- Job: brace an upright drum against the floor plate of a slewing machine, in line with each floor anchor.
- Datum: drum axis and the top of the floor plate.
- Drum: 600 mm outside, 246 mm tall, under a flange 624 mm across. Its foot is fillet-welded to the floor plate.
- Anchors: M20, on the plate's diagonals, 523 mm from the axis. A socket must fit over each nut.
- Overturning moment: 1.4 kN m in any direction, which is a lopsided load doubled for a hard stop.
- Plate already bought for this base: 10, 16 and 19 mm.
- Slurry drips on it and has to run off.
- 160 a year.

Along a diagonal, two opposite anchors share the moment: 1,400 / (2 × 0.523) = 1.34 kN each. At the drum wall, 223 mm inward, that bends the gusset with 300 N m. A 19 mm plate 180 mm high, less 10 mm for the chamfer at its foot, has a section modulus of 92,000 mm³ there, so the stress is 3 MPa. Strength doesn't settle the thickness. I use 19 mm because it is on the laser anyway and takes a fillet on both sides without distorting.

The toe ends 400 mm from the axis, which leaves 123 mm to the anchor's centre for nut and socket. It is 45 mm high there, and the top has a 22 mm land, so no corner runs out to a thin edge that the weld would burn away. The slope between them sheds slurry. The top stops 66 mm below the flange, so a torch still reaches the weld there. The part is one laser-cut outline, with no bends or holes.

The lower inner corner has a chamfer of 10 mm at 45°. A square one would land on the fillet round the drum's foot, whose legs are about 7 mm on a 10 mm wall, and a gusset that sat on the floor plate would stand 7 mm off the drum. The chamfer clears that fillet by 2 mm, and the gusset's own fillets close the small gap that is left.

The part in FreeCAD (millimetres):

```python
"""Gusset."""

import FreeCAD as App
import Part
from FreeCAD import Vector

PLATE_19 = 19.05
DRUM_R = 300
GUSSET_TOE, GUSSET_TOE_H, GUSSET_H, GUSSET_LAND = 400, 45, 180, 22
GUSSET_CHAMFER = 10  # clears the fillet round the drum's foot

points = [
    (DRUM_R + GUSSET_CHAMFER, 0), (GUSSET_TOE, 0), (GUSSET_TOE, GUSSET_TOE_H),
    (DRUM_R + GUSSET_LAND, GUSSET_H), (DRUM_R, GUSSET_H), (DRUM_R, GUSSET_CHAMFER),
]
profile = Part.makePolygon([Vector(x, PLATE_19 / 2, z) for x, z in points + points[:1]])
gusset = Part.Face(profile).extrude(Vector(0, -PLATE_19, 0))

result = gusset
Part.show(result)
```
